Loose M3 x 8 screws are poured through a feeder's lid and must land in its hopper, never among the electrics in front of it.

Origin: the middle of the housing's front, lower edge; y back, z up. The cover's underside is at z = 206.5. Its opening spans x ±50, y 42 to 238, and M3 screws come down through it at x ±60, y 32, 248 and 265. The hopper is 109 mm wide inside, with its upper rim at z = 150. Its front wall stands at y 176 to 177.5 and ends at z = 136.5. A vibrating track runs back along the middle, up to z = 134.2. Behind the front wall a brush works over it and needs the middle free. A wall closes the hopper at y = 280.

Expect a kilogram at a time, thrown in carelessly, and an earth lead at the left side. We build 300 a year.

Screws have to cross from the opening's front edge to behind the hopper's front wall, over the track. I fold a trough from 1.5 mm 304, which stays smooth where a coat would wear through.

The floor falls from z = 194 at y = 23 to z = 137 at y = 180, a slope of 20°. It ends 2.4 mm past the front wall and less than 2 mm above it, so no 3 mm screw slips between. Screws with a friction above 0.36 will lie still and need a push by hand.

The floor stops there to leave the brush free, but the sides run on to y = 278. They reach down to z = 140.6, 9 mm into the hopper, and keep careless throws inside on the left and right. At 105 mm outside they clear the hopper by 2 mm a side.

The front needs a wall too: from the floor's upper edge at z = 195.4 to the cover a plain trough leaves a gap of 11 mm across its whole width, and a screw thrown forward can go through it and fall among the electrics. So I fold the floor's front edge up to z = 205.5, 1 mm under the cover. This front is as wide as the trough and stands 1.9 mm before the ends of the sides, too close for a 3 mm screw. A small notch under each end keeps its bend clear of the sides' bends.

Flanges of 15 mm lie under the cover. Six M3 clinch nuts in them take the screws from above. A stud on the left side takes the earth lead.

CAD program (OpenSCAD, mm):

```openscad
// Filling chute. Hangs under the lid: it leads the screws over the hopper's front, and its sides reach down into the hopper

$fn = 96;
eps = 0.01;

CLINCH_D = 4.2;  // an M3 clinch nut's hole
STUD_D = 4;
SHEET_T = 1.5;
FEEDER_H = 208;
LID_Y = 140;
LID_FRAME = [136, 236];
LID_SCREWS = [120, 216];
LID_BAR = [154, 14];
LID_BAR_Y = LID_Y + (LID_FRAME.y + LID_BAR.y) / 2;
WALL_Y = 280;
CHUTE_W = 105;
CHUTE_L = 167;
CHUTE_SLOPE = 20;
CHUTE_START = [23, 194];
CHUTE_FLANGE = 15;
CHUTE_EARTH = [190, 175];
CHUTE_BEND = 2.2;  // the front's bend, from its corner to either end
CHUTE_GAP = 1;     // the front's gap under the cover

// A point (y, z) of the sloping floor's frame
function on_slope(y, z) = CHUTE_START + [
    y * cos(CHUTE_SLOPE) + z * sin(CHUTE_SLOPE),
    z * cos(CHUTE_SLOPE) - y * sin(CHUTE_SLOPE)
];

// One face of a bent sheet, at a distance to the left of the path
function sheet_face(path, t, distance) =
    let (
        last = len(path) - 1,
        ways = [for (k = [1:last]) (path[k] - path[k - 1]) / norm(path[k] - path[k - 1])]
    )
    [for (k = [0:last])
        let (
            before = ways[max(k - 1, 0)],
            after = ways[min(k, last - 1)],
            miter = [-before.y - after.y, before.x + after.x] / (1 + before * after),
            turn = atan2(before.x * after.y - before.y * after.x, before * after),
            heading = atan2(before.y, before.x),
            centre = turn > 0 ? 2 * t : -t,
            steps = ceil($fn * abs(turn) / 360)
        )
        each turn == 0
            ? [path[k] + miter * distance]
            : [for (i = [0:steps])
                let (a = heading + turn * i / steps)
                path[k] + miter * centre + (distance - centre) * [-sin(a), cos(a)]]
    ];

// The section of a sheet that lies left of the path, bent with an inside radius of one thickness.
function folded(path, t) =
    let (near = sheet_face(path, t, 0), far = sheet_face(path, t, t))
    concat(near, [for (i = [len(far) - 1:-1:0]) far[i]]);

// Extrudes a (y, z) outline from x = a to b
module along_x(a, b) {
    translate([a, 0, 0]) rotate([90, 0, 90]) linear_extrude(b - a) children();
}

// Extrudes an (x, z) outline from y = a to b
module along_y(a, b) {
    translate([0, b, 0]) rotate([90, 0, 0]) linear_extrude(b - a) children();
}

half = CHUTE_W / 2;
top = FEEDER_H - SHEET_T;
leg = 2 * SHEET_T + 1;
rear = WALL_Y - 2;
high = on_slope(0, leg);
low = on_slope(CHUTE_L, leg);
edge = on_slope(-CHUTE_BEND, 0);  // the corner where the floor turns up into the front
flat = half - 2 * SHEET_T;
foot = edge.y + CHUTE_BEND;
brim = top - CHUTE_GAP;

module side() {
    along_y(high.x, rear)
        polygon(folded([
            [half, top - leg - eps],
            [half, top - SHEET_T],
            [half + CHUTE_FLANGE, top - SHEET_T]
        ], SHEET_T));
    along_x(half - SHEET_T, half)
        polygon([
            high,
            on_slope(0, leg - eps),
            on_slope(CHUTE_L, leg - eps),
            low,
            [rear, low.y],
            [rear, top - leg],
            [high.x, top - leg]
        ]);
}

module trough() {
    translate([0, CHUTE_START.x, CHUTE_START.y])
        rotate([-CHUTE_SLOPE, 0, 0])
            along_y(0, CHUTE_L)
                polygon(folded([[-half, leg], [-half, 0], [half, 0], [half, leg]], SHEET_T));
}

module front() {
    // only between the sides' bends
    along_x(-flat, flat)
        polygon(folded([[edge.x, foot + eps], edge, on_slope(eps, 0)], SHEET_T));
    // keeps thrown screws off the electrics
    translate([-half, edge.x, foot])
        cube([CHUTE_W, SHEET_T, brim - foot]);
}

difference() {
    union() {
        side();
        mirror([1, 0, 0]) side();
        trough();
        front();
    }

    // Holes for clinch nuts.
    for (x = [-1, 1] * LID_SCREWS.x / 2,
         y = [LID_Y - LID_SCREWS.y / 2, LID_Y + LID_SCREWS.y / 2, LID_BAR_Y])
        translate([x, y, top - SHEET_T - eps])
            cylinder(d = CLINCH_D, h = SHEET_T + 2 * eps);

    translate([-half - eps, CHUTE_EARTH.x, CHUTE_EARTH.y])
        rotate([0, 90, 0])
            cylinder(d = STUD_D, h = SHEET_T + 2 * eps);
}
```
